- Top of a free-standing steel stand under a vibrating bowl feeder.
- Datum: the centre of its upper face.
- It lies on a square frame of 40 mm tube, 430 mm outside and 350 mm inside, which is welded.
- The feeder weighs about 60 kg when filled. It stands on three rubber mounts, 40 mm across, at radius 125 and angles 0, 120 and 240 degrees. Each has an M8 thread 13 deep in its underside.
- The magnet's cable leaves downward at the centre, through an M16 x 1.5 cable gland.
- An earth wire needs an M4 screw at X 45.
- The rubber takes up the 50 Hz shake; the top should not sag visibly.
- 12 a year. Stand and top are coated together.

This is a flat lid on a welded frame, so I take laser-cut S235, the same steel as the tube, and weld it on before coating. It is 430 square, flush with the frame outside.

6 mm is enough. If all 590 N stood at the middle of a plate merely resting on its 350 mm opening, it would sag 0.2 mm; three mounts at radius 125 sag it less. The thickness also gives the M16 x 1.5 gland four turns of thread and the M4 earth screw six millimetres, so neither needs a nut.

The mounts get plain 9 mm holes, with M8 screws from below. All three lie inside the tube frame, where a key can reach them. The two threads are tapped in a jig and masked for the powder, the earth screw's seat as well.

The model, in build123d:

```python
"""Stand top."""

import math
from collections import namedtuple
from build123d import *

UP = (0, 0, 1)
ORIGIN = (0, 0, 0)
CUT = Mode.SUBTRACT


def pair(half, middle=0):
    return middle - half, middle + half


def polar(radius, angle, z=0):
    return radius * math.cos(math.radians(angle)), radius * math.sin(math.radians(angle)), z


def ring_of(radius, count, z=0, start=0):
    return [polar(radius, start + k * 360 / count, z) for k in range(count)]


def facing(at, way, x_dir=None):
    return Plane(at, x_dir=x_dir, z_dir=way).location


PITCH = {3: 0.5, 4: 0.7, 5: 0.8, 6: 1, 8: 1.25, 10: 1.5, 12: 1.75, 16: 2, 20: 2.5}
CLEARANCE = {3: 3.4, 4: 4.5, 5: 5.5, 6: 6.6, 8: 9, 10: 11, 12: 13.5}
GLAND_D = 16
GLAND_PITCH = 1.5
STAND = 430
STAND_TOP_T = 6
BIG_MOUNTS = ring_of(125, 3)
FEEDER_EARTH = (45, 0, 0)
Drilled = namedtuple("Drilled", "kind at way d depth through head pitch")
HOLES = []


def block(xs, ys, zs, mode=Mode.ADD):
    with Locations((min(xs), min(ys), min(zs))):
        Box(abs(xs[1] - xs[0]), abs(ys[1] - ys[0]), abs(zs[1] - zs[0]), align=Align.MIN, mode=mode)


def boss(points, way, d, length, mode=Mode.ADD):
    """A round that stands on each point, along way."""
    with Locations([facing(p, way) for p in points]):
        Cylinder(d / 2, length, align=(Align.CENTER, Align.CENTER, Align.MIN), mode=mode)


def bore(points, way, d, depth):
    """A round hole into the face that looks along way."""
    boss(points, -Vector(way), d, depth, CUT)


def note(kind, points, way, d, depth, through=True, head=None, pitch=None):
    HOLES.extend(Drilled(kind, tuple(p), tuple(way), d, depth, through, head, pitch) for p in points)


def drilled(points, way, d, depth):
    bore(points, way, d, depth)
    note("drill", points, way, d, depth)


def clearance(points, way, size, depth):
    drilled(points, way, CLEARANCE[size], depth)


def tapped(points, way, size, depth, through=False, pitch=None):
    """Threaded to depth; a blind hole is drilled three pitches deeper."""
    pitch = pitch or PITCH[size]
    bore(points, way, size, depth)
    if not through:
        bore(points, way, size - pitch, depth + 3 * pitch)
    note("tap", points, way, size, depth, through, pitch=pitch)


with BuildPart() as part:
    block(pair(STAND / 2), pair(STAND / 2), (-STAND_TOP_T, 0))
    clearance(BIG_MOUNTS, UP, 8, STAND_TOP_T)
    tapped([ORIGIN], UP, GLAND_D, STAND_TOP_T, through=True, pitch=GLAND_PITCH)
    tapped([FEEDER_EARTH], UP, 4, STAND_TOP_T, through=True)

result = part.part
```
